- Twenty a year, for the elbows of a two-armed robot. It passes the joint's output to the upper arm and forms half of the joint's visible drum.
- Datum: joint axis; output bearing's face at z = 0, +z into the joint.
- Bearing ring Ø56 at the face, with six M6 screws on Ø42. A Ø12 cable tube is bonded in on the axis.
- Fixed reducer, Ø80, inside from z = 2 on. A rubber ring round it at z = 26, of 2 mm cord, seals against this part's bore, which has to be Ø81 there. The drum's other half is Ø96 and starts at z = 41.
- Upper arm: a hollowed seat of Ø96 on one side (+x). Its M6 × 20 screws have their heads at x = 60, at z = 19 and 34, 12 mm to either side; a Ø5 dowel sits at z = 35.5.
- A Ø4.5 cable comes out of the tube at the outer end and must reach the arm under its seat, unseen. The arm takes it in by a Ø11 hole in the middle of the seat, at z = 25.5.
- A push-on end cap of Ø96 closes the outer end; it grips a rubber ring of 2 mm cord.
- Load: 118 N m with 30 kg in the hand, 170 at peak.

The part is a round pot between a Ø80 reducer and a Ø96 drum, so I turn it and then mill and drill one side. The pot is bored Ø81, which leaves a 7.5 mm wall. The M6 screws get about 6.5 mm of thread in it and stop short of the reducer. At 170 N m they and the dowel share 170 / 0.048 = 3.5 kN round the drum. With so little thread I choose 7075-T6.

The wall also carries the cable. A window in the floor leads it outward, a Ø5.5 hole runs along inside the wall to z = 17, and an 8 mm wide slot lets it out beneath the arm's seat. The hole leaves 1 mm of metal on either side, so it lies exactly mid-wall.

The open end stops at z = 40.5, half a millimetre from the other half. At the outer end a lip of Ø91.8 has a 2.5 mm groove for the cap's rubber ring.

The model, in FreeCAD:

```python
"""Elbow cup."""

from math import cos, radians, sin

import FreeCAD as App
import Part
from FreeCAD import Vector

CLEAR = {2: 2.4, 2.5: 2.9, 3: 3.4, 4: 4.5, 5: 5.5, 6: 6.6, 8: 9, 10: 11, 12: 13}
SLIP = 0.04
GLUE_LINE = 0.06
LEAD_IN = 0.5

drum = 96  # outside of the housing
gear = 80  # outside of the circular spline and of the output bearing
race = 58  # where the rollers run
face = 41  # the housing's front, and the middle of a drum
output = (42, 6, 6, 30)  # screws through output and bearing into the flexspline
rows = (7, 22)  # saddle screws, from the drum's middle
saddle_seat = (gear + 1) // 2 + 20  # from the axis to the heads of the saddle's M6 x 20 screws

GUIDE_TUBE = 12
FLOOR = 6
LIP, LIP_STEP, LIP_GROOVE = 4.2, 4.2, (2.5, 7)  # a cap sits on it: its length, its step in diameter; the width and step of its O-ring's groove
SADDLE_GAUGE = 24
DOWEL = 5
DOWEL_ROW = 5.5
DOWEL_GRIP = 0.03
CABLE_WAY = 5.5
CABLE_SLOT = 8
CABLE_WINDOW = (14, 5.8)

UP = Vector(0, 0, 1)
INWARD = Vector(-1, 0, 0)


def polar(radius, angle):
    return radius * cos(radians(angle)), radius * sin(radians(angle))


def circle_of(diameter, count, start=0):
    return [polar(diameter / 2, start + 360 * k / count) for k in range(count)]


def broken(profile, edge=LEAD_IN):
    """The counter-clockwise profile with its square outer corners chamfered."""
    points = [Vector(x, y, 0) for x, y in profile]
    out = []
    for a, b, c in zip(points[-1:] + points, points, points[1:] + points[:1]):
        back, on = a - b, c - b
        size = min(edge, round(min(back.Length, on.Length) / 3, 1))
        if on.cross(back).z > 0:
            out += [b + back * (size / back.Length), b + on * (size / on.Length)]
        else:
            out.append(b)
    return [(p.x, p.y) for p in out]


def turned(profile, edge=LEAD_IN):
    """Revolves corners (diameter, z) about Z."""
    points = [Vector(r, 0, z) for r, z in broken([(d / 2, z) for d, z in profile], edge)]
    outline = Part.Face(Part.makePolygon(points + points[:1]))
    return outline.revolve(Vector(0, 0, 0), UP, 360)


def drilled(places, diameter, depth, way):
    return [Part.makeCylinder(diameter / 2, depth, place, way) for place in places]


def slot(start, end, width, way):
    """A slot between two arc centres, extruded by the vector way."""
    along = (end - start).normalize() * (width / 2)
    side = way.cross(along).normalize() * (width / 2)
    outline = Part.Wire([
        Part.LineSegment(start + side, end + side).toShape(),
        Part.Arc(end + side, end + along, end - side).toShape(),
        Part.LineSegment(end - side, start - side).toShape(),
        Part.Arc(start - side, start - along, start + side).toShape(),
    ])
    return Part.Face(outline).extrude(way)


def lip(z, way):
    """The outside of the lip that a cap sits on, from the drum's end at z."""
    outside, (wide, step) = drum - LIP_STEP, LIP_GROOVE
    return [(drum - step, z), (drum - step, z + way * wide), (outside, z + way * wide), (outside, z + way * LIP)]


def saddle_places(side):
    """The seats of a link's four screws, on the housing's half of the drum (side 1) or on the cup's (-1)."""
    return [Vector(saddle_seat, y * SADDLE_GAUGE / 2, face + side * row) for row in rows for y in (1, -1)]


def output_inside(end):
    """The inside that all outputs share: a skirt over the seal, a recess for the bearing's inner ring, a bore for the guide tube."""
    return [(gear + 1, end), (gear + 1, 1), (race - 2, 1), (race - 2, 0), (GUIDE_TUBE + GLUE_LINE, 0), (GUIDE_TUBE + GLUE_LINE, -FLOOR)]


def cup_profile():
    recess = drum - LIP_GROOVE[1] - 4
    return [(recess, -FLOOR), (recess, -FLOOR - LIP), *lip(-FLOOR, -1)[::-1], (drum - SLIP, -FLOOR), (drum - SLIP, face - 0.5), *output_inside(face - 0.5)]


def cable_slot(middle, length, floor):
    reach = (length - CABLE_SLOT) / 2
    return slot(Vector(floor, 0, middle - reach), Vector(floor, 0, middle + reach), CABLE_SLOT, Vector(30, 0, 0))


def cup():
    """The output half of a joint's drum. The cable leaves by a window in the floor, a hole along the wall and a slot under the link."""
    lane = (drum + gear + 1) / 4
    output_places = [Vector(x, y, -FLOOR) for x, y in circle_of(output[0], output[2], 180 / output[2])]
    dowel_place = Vector(drum / 2, 0, face - DOWEL_ROW)

    tools = drilled(output_places, CLEAR[output[1]], FLOOR + 1, UP)
    tools += drilled(saddle_places(-1), 6, drum / 2, INWARD)
    tools += drilled([dowel_place], DOWEL - DOWEL_GRIP, (drum - gear) / 2, INWARD)
    tools += drilled([Vector(lane, 0, -FLOOR)], CABLE_WAY, face - 18, UP)
    window = slot(
        Vector(lane - CABLE_WINDOW[0], 0, -FLOOR - LIP),
        Vector(lane, 0, -FLOOR - LIP),
        CABLE_WINDOW[1],
        Vector(0, 0, LIP + FLOOR + 1.5),
    )
    tools.append(window)
    tools.append(cable_slot(face - 22, 24, lane - CABLE_WAY / 2 - 0.2))

    part = turned(cup_profile())
    for tool in tools:
        part = part.cut(tool)
    return part.removeSplitter()


result = cup()
Part.show(result)
```
